A damper rod is hinged to the steel knee head of a prosthetic leg, and this part is the hinge's axis.

Measure from the middle of the joint, along the axis. The head's fork has two arms, each from 8.15 to 15 mm out, with reamed 8 mm bores and 0.5 mm chamfers at the outer faces. Between them sits the rod's eye with two lined bushes of 8 mm bore, which bear from 0.5 to 7.1 mm out on each side. The frame leaves 21 mm on each side of the middle. The rod pushes with up to 8.5 kN and swings through about 130° against the head. The joint must come apart for service from one side. Damp and sweat reach it. One per leg, 500 a year.

Each side of the pin passes 4.25 kN from bush to fork. If that acts at the middle of each bearing length, the lever is 7.5 mm, and the bending stress is about 32 N m / 50 mm³ = 640 MPa. A soft stainless pin would bend, so it is 420, hardened after turning. Grinding then gives the lined bushes a smooth track of 7.97 mm.

A head, 11 mm across and 1.5 mm thick, stops the pin on one side. On the other a groove, 7 mm across and 0.95 mm wide, takes a spring clip just 0.1 mm beyond the fork. The pin therefore pulls out to its head's side once the clip is off, but only with knee head and damper out of the frame: between the frame's walls it can slide just 4.5 mm. For service the two leave the frame together, still pinned. The groove lies outside the loaded length, so it does not weaken the pin where it bends. The 0.5 mm radius under the head sits in the bore's chamfer. From end to end the pin is 34.4 mm, well inside the frame.

The model, in build123d:

```python
"""Upper pin. z runs along the axis from the underside of the pin's head; the middle of the joint is at z = 15."""

from build123d import *

LEAD_IN = 0.5
PIN_D = 8
FORK_HALF = 15
PIN_HEAD = (11, 1.5)
CLIP_GROOVE = (7, 0.95)


def outline(corners):
    """A face through the corners, with their arcs and fillets."""
    corners = [(*c, 0, 0)[:4] for c in corners]
    with BuildSketch() as sketch:
        with BuildLine():
            for a, b in zip(corners[-1:] + corners, corners):
                if b[3]:
                    RadiusArc(a[:2], b[:2], b[3])
                else:
                    Line(a[:2], b[:2])
        make_face()
        for u, v, radius, _ in corners:
            if radius:
                fillet(sketch.vertices().sort_by_distance((u, v, 0))[0], radius)
    return sketch.sketch


def turn(profile):
    revolve(Plane.XZ * outline(profile), Axis.Z)


def groove(outside, root, middle, width):
    return (outside / 2, middle - width / 2), (root / 2, middle - width / 2), (root / 2, middle + width / 2), (outside / 2, middle + width / 2)


def pin_profile(grip):
    r, end = PIN_D / 2 - 0.015, grip + 0.1 + CLIP_GROOVE[1] + 1.8
    return ((0, -PIN_HEAD[1]), (PIN_HEAD[0] / 2 - 0.3, -PIN_HEAD[1]), (PIN_HEAD[0] / 2, 0.3 - PIN_HEAD[1]), (PIN_HEAD[0] / 2, 0), (r, 0, LEAD_IN), *groove(2 * r, CLIP_GROOVE[0], grip + 0.1 + CLIP_GROOVE[1] / 2, CLIP_GROOVE[1]),
            (r, end - LEAD_IN), (r - LEAD_IN, end), (0, end))


profile = pin_profile(2 * FORK_HALF)

with BuildPart() as piece:
    turn(profile)

result = piece.part
```
